- Supports the moving end of a drag chain beside the boom of a welding gantry.
- Datum: the side face of an upright arm plate, 60 mm high at this spot, to which the ledge is joined.
- The chain's end piece lies on top, from 31 to 166 mm out. It has a 5 mm floor, 39 mm long in the chain's direction.
- Two M6 × 12 screws hold it from above, at 49 and 148 mm; the floor reaches 17 mm to one side of them and 22 mm to the other.
- Chain and cables weigh up to about 200 N here, and are carried to and fro all day.
- The end piece's hinge lies 48 mm from the screws, on the 17 mm side. From there the chain runs level and unsupported for up to 850 mm, at right angles to the ledge.
- 20 a year.

The ledge sticks out sideways, so its root at the arm plate decides. The chain's middle lies 98.5 mm out, and 200 × 98.5 = 19,700 N mm. A section of 50 × 10 mm has a modulus of 833 mm³, which gives 24 MPa. The chain's free run twists the ledge as well: with all 200 N at the middle of the run, 473 mm from the screws, that is 94,600 N mm. Over 0.291 × 50 × 10² = 1,455 mm³ it gives 65 MPa of shear, and √(24² + 3 × 65²) = 115 MPa together, half of S235's yield point. Fillets with a 4 mm throat, along the top and the underside, carry the twist at about 24 MPa. That is low enough for a welded joint that is shaken all day.

Thickness follows from the screws as well: 7 mm of each remains below the chain's floor, and 10 mm of plate takes it without the tip coming out. The 50 mm width supports the floor fully on both sides of the screws. The length is 166 mm, flush with the chain's outer edge.

I use S235 plate, laser-cut. On a 60 mm arm plate it leaves 25 mm above and below for the fillets. The two threads are tapped after welding.

CAD program (CadQuery, mm):

```python
"""Chain ledge."""

import cadquery as cq

SLIDE_STOCK = 5.5
SLIDE_PLATE = 40 - 2 * SLIDE_STOCK
RAIL_SHOULDER = 5.5
SEAT_T = 20 - RAIL_SHOULDER  # thickness of the seat under a guide rail
GUIDE_35_TOTAL = 48  # profile rail 35, flanged block
BOOM_X = -280
BOOM_TUBE = (250, 250, 10, 12)
Y_CHAIN_WIDE = 135
END_L = 70
Y_CHAIN_AT = (45, -220, 3340)
CHAIN_ARM_T = 10
BOOM_FACE = BOOM_X + BOOM_TUBE[0] / 2
SLIDE_GAP = SEAT_T + GUIDE_35_TOTAL
SADDLE_IN = BOOM_FACE + SLIDE_GAP
SADDLE_OUT = SADDLE_IN + SLIDE_PLATE
CHAIN_LEDGE_X = SADDLE_OUT + CHAIN_ARM_T

chain_x = Y_CHAIN_AT[0] - CHAIN_LEDGE_X  # middle of the chain, along the ledge
half = Y_CHAIN_WIDE / 2 - 18
length = chain_x + Y_CHAIN_WIDE / 2

result = (
    cq.Workplane("XY")
    .box(length, END_L - 20, CHAIN_ARM_T, centered=(False, True, False))
    .faces(">Z")
    .workplane(origin=(0, 0, CHAIN_ARM_T))
    .pushPoints([(chain_x - half, 0), (chain_x + half, 0)])
    .hole(6)
)
```
